A robot joint's wires pass through its middle in this tube, which turns slowly with the output while the motor shaft spins round it at 2,400 rpm. All z are from the joint's output face.

1. It starts at z 0 inside a 23 mm bore.
2. A hub with a 21.5 mm bore, z 18 to 43, is its only support.
3. A grease seal in the motor shaft, for a 25 mm diameter, runs on it at z 71.5 to 74.5. The tube is pushed through this seal, far end first.
4. From z 78.3 to 152.6 the shaft's bore is 23 mm. They must never touch.
5. At the far end sits a code ring, z 157 to 161, bore 21.5 with a flat 10.5 mm from the axis, on a 1 mm shim.
6. Bushes of 19.5 mm guard the wires at both mouths.
7. Yearly need: 6,000.

With one support and 118 mm of free length, the tube has to be straight and firmly held. I turn it from C45, harden it and grind the whole outside in one holding, so that press seat, seal track and code ring seat share an axis.

The seat is 21.52 mm, pressed 25 mm deep into the 21.5 mm hub until a collar stops it. Beyond the seal the tube is 22 mm, which leaves 0.5 mm all round inside the shaft. A 1.2 mm wall gives a 19.6 mm bore for the bushes.

The collar runs on at 25 mm as the seal's track, hardened because the lip slides at π × 0.025 × 40 = 3.1 m/s. It ends in a cone 2.8 mm long, 28° to the axis, which opens the lip gently as the tube goes in.

At z 156 a small shoulder carries the shim, and a flat 0.24 mm deep keeps the code ring from turning.

CAD program (FreeCAD, mm):

```python
"""Large cable tube."""

import math

import FreeCAD as App
import Part
from FreeCAD import Vector

PRESS = 0.02
LEAD_IN = 0.5
BEARING_PLAY = 0.02
BEARING_W, SPRING_T, WINDING_H, SPIGOT_H, SEAL_W = 7, 1, 4, 1.5, 4
TUBE_SEAL_W = 3
SEAL_LEAD = 2.8
BOARD_T = 1.6
BOARD_PILLAR = 6
CODE_GAP = 1.4
SHIM_T = 1
TUBE_WALL, TUBE_STEP, TUBE_FLAT = 1.2, 0.5, 0.5
HUB_SPIGOT = 6.5


class Sizes:
    pass


ARM_END = Sizes()
ARM_END.tube_d, ARM_END.collar_d, ARM_END.flange_t, ARM_END.brake_t = 22, 25, 5, 18


def drive_sizes(end, ring_t, bearing_w, boss_t, clamp_t, cup_l, stack):
    """A drive's sizes, with the levels of its stack added up."""
    s = Sizes()
    s.end, s.boss_t, s.clamp_t = end, boss_t, clamp_t
    s.z_hub = ring_t + HUB_SPIGOT + 0.5
    s.z_boss = ring_t + bearing_w
    s.z_plate = s.z_boss + cup_l
    s.z_cam = s.z_plate - SPIGOT_H - 1
    s.z_shaft = s.z_cam - end.flange_t
    s.z_front = s.z_plate + SEAL_W
    s.z_stack = s.z_front + BEARING_W + 1
    s.z_floor = s.z_stack + stack + WINDING_H + 1
    s.z_rear = s.z_floor - 0.5
    s.z_back = s.z_rear + BEARING_W + SPRING_T + 1.5
    s.z_brake = s.z_back + end.brake_t
    s.z_board = s.z_brake + BOARD_PILLAR
    s.z_sockets = s.z_board + BOARD_T
    s.z_end = s.z_board + 7
    return s


LARGE = drive_sizes(end=ARM_END, ring_t=11, bearing_w=24, boss_t=5, clamp_t=3, cup_l=44, stack=25)


def chamfered(profile):
    """The corners (diameter, z) of a turned outline; a third number chamfers that corner."""
    points = []
    for before, corner, after in zip(profile[-1:] + profile[:-1], profile, profile[1:] + profile[:1]):
        if len(corner) == 2:
            points.append(corner)
            continue
        for d, z, *_ in (before, after):
            share = corner[2] / math.hypot((d - corner[0]) / 2, z - corner[1])
            points.append((corner[0] + (d - corner[0]) * share, corner[1] + (z - corner[1]) * share))
    return points


def half_section(profile):
    points = [Vector(d / 2, 0, z) for d, z in chamfered(profile)]
    return Part.Face(Part.makePolygon(points + points[:1]))


def cable_tube_outside(s):
    """Ground in one holding: the press seat, the collar on which the seal runs, its lead-in, and the code ring's seat."""
    e, z, lead, shoulder = s.end, s.z_boss + s.boss_t + s.clamp_t, s.z_shaft + TUBE_SEAL_W, s.z_sockets + CODE_GAP - SHIM_T
    seat, ring = e.tube_d - TUBE_STEP + PRESS, e.tube_d - TUBE_STEP - BEARING_PLAY
    return [(seat - 0.1, 0), (seat - 0.1, s.z_hub - 1), (seat, s.z_hub), (seat, z), (e.collar_d, z), (e.collar_d, lead), (e.tube_d, lead + SEAL_LEAD),
            (e.tube_d, shoulder), (ring, shoulder), (ring, s.z_end - LEAD_IN), (ring - 0.3, s.z_end)]


def cable_tube_profile(s):
    """The clamp ring alone carries the tube, which runs within 0.05 of the axis and 0.5 clear of the rotor shaft."""
    bore = s.end.tube_d - 2 * TUBE_WALL
    return [(bore, 0, 0.4), *cable_tube_outside(s), (bore, s.z_end, 0.3)]


s = LARGE

tube = half_section(cable_tube_profile(s)).revolve(Vector(0, 0, 0), Vector(0, 0, 1), 360)
flat = Part.makeBox(5, s.end.tube_d, 10, Vector(s.end.tube_d / 2 - TUBE_FLAT, -s.end.tube_d / 2, s.z_sockets + CODE_GAP - SHIM_T))  # flat that clocks the code ring

result = tube.cut(flat).removeSplitter()
Part.show(result)
```
